A robot's hand pendant, about 1 kg, needs a place to hang on the tow bar's handlebar. The pendant's hook wants an opening of 24 × 9 mm, and its back needs a ledge about 45 mm lower to rest on. What you design is held by one M8 screw to a steel block that sits on top of the 22 mm handlebar tube. The block is 35 mm wide and 20 mm high, its front face is level with the front of the tube, and the screw enters that face at half height, 21 mm above the tube's axis. It is a cap screw, its head 8 mm high, on a washer 1.5 mm thick. The hanger must not swing round when the pendant is pulled off sideways. Sixty a year; bare hands touch it daily.

Sheet metal does all of it in one piece: 2 mm DC01, cut by laser and bent three times. The face is 35 mm wide like the block, with the 24 × 9 mm slot 44 mm above the tube's axis and a 9 mm hole for the screw.

The bottom edge folds forward into the ledge, which stands 11 mm out from the face. The fold starts 1 mm above the tube's axis and curves away from the tube, so it doesn't foul it. The screw sets the ledge's depth: its head and washer stand 9.5 mm out, so with a ledge of 8 mm a flat-backed pendant would lean on the screw, 1.5 mm short of the ledge. At 11 mm the ledge reaches 1.5 mm beyond the head, and a pendant that hangs upright rests on it, clear of the screw. For that, its hook must hold its back at least 9 mm off the face at the slot; with a shorter hook the pendant tilts and still leans on the screw's head. Measure the hook before the plate is made.

One screw alone would let the plate turn. Two wings, 24 mm high, fold back beside the block with 2 mm of play on each side. Friction holds the plate. If it slips, the lower corner of a wing lands on the tube, 1 mm below it, after about 3°. The top corners are rounded to 14 mm, and the piece is tumbled before powder coating because hands meet its edges.

The model, in build123d:

```python
"""Hanger plate. The hand pendant hooks into its slot and rests on its lip; the wings keep it from turning.
It is drawn lying on its back: y is the height above the tube's axis, and z runs forward from the block's front face."""

from build123d import *

BACK = (-1, 0, 0)
RIGHT = (0, -1, 0)
UP = (0, 0, 1)
CLEAR = {3: 3.4, 4: 4.5, 5: 5.5, 6: 6.6, 8: 9, 10: 11, 12: 13.5, 16: 17.5}  # ISO 273 medium


def corners(x, y, at=(0, 0)):
    return [(at[0] + i * x, at[1] + j * y) for i, j in ((1, 1), (-1, 1), (-1, -1), (1, -1))]


def slot(length, width, at, angle=0):
    with BuildSketch() as sketch:
        with Locations(at):
            SlotOverall(length, width, rotation=angle)
    return sketch.sketch


def pull(sketch, plane, high, draft=0, mode=Mode.ADD):
    """Extrudes a sketch from a plane, along its normal or (negative) against it, leaning in by the draft."""
    face = plane * sketch.face()
    if face.normal_at().dot(plane.z_dir) * high < 0:
        face = -face
    extrude(face, amount=abs(high), taper=draft, mode=mode)


HANGER_W = 35
HANGER_T = 2
HANGER_Z = (1, 56)
HANGER_R = 14
HANGER_BOLT_Z = 21
HANGER_SLOT = (24, 9, 44)
HANGER_BEND, HANGER_WINGS, HANGER_WING_L, HANGER_LIP_L = 2, (12, 36), 14, 13  # inside radius; the wings that fold back beside the block: from, to; their length; the lip, which reaches beyond the screw's head


def pierced(sketch, *holes):
    """An outline less its cut-outs: sketches, or (diameter, centres)."""
    with BuildSketch() as flat:
        add(sketch)
        for hole in holes:
            if isinstance(hole, tuple):
                with Locations(*hole[1]):
                    Circle(hole[0] / 2, mode=Mode.SUBTRACT)
            else:
                add(hole, mode=Mode.SUBTRACT)
    return flat.sketch


def hanger_face():
    low, high = HANGER_Z
    with BuildSketch() as flat:
        Polygon(*corners(HANGER_W / 2, (high - low) / 2, (0, (high + low) / 2)), align=None)
        fillet(flat.vertices().group_by(Axis.Y)[-1], HANGER_R)
    return pierced(flat.sketch, slot(*HANGER_SLOT[:2], (0, HANGER_SLOT[2])), (CLEAR[8], [(0, HANGER_BOLT_Z)]))


def hanger_fold(high):
    """Section of a fold that leaves the plate's edge along x and turns up along y."""
    out = HANGER_BEND + HANGER_T
    with BuildSketch() as fold:
        with BuildLine():
            RadiusArc((0, 0), (out, out), -out)
            Polyline((out, out), (out, high), (HANGER_BEND, high), (HANGER_BEND, out))
            RadiusArc((HANGER_BEND, out), (0, HANGER_T), HANGER_BEND)
            Line((0, HANGER_T), (0, 0))
        make_face()
    return fold.sketch


half, (low, high) = HANGER_W / 2, HANGER_WINGS
with BuildPart() as plate:
    extrude(hanger_face(), HANGER_T, dir=UP)
    pull(hanger_fold(HANGER_LIP_L), Plane((half, HANGER_Z[0], 0), x_dir=RIGHT, z_dir=BACK), HANGER_W)
    for s, y in ((1, low), (-1, high)):
        pull(hanger_fold(HANGER_WING_L), Plane((s * half, y, HANGER_T), x_dir=(s, 0, 0), z_dir=(0, s, 0)), high - low)

result = plate.part
```
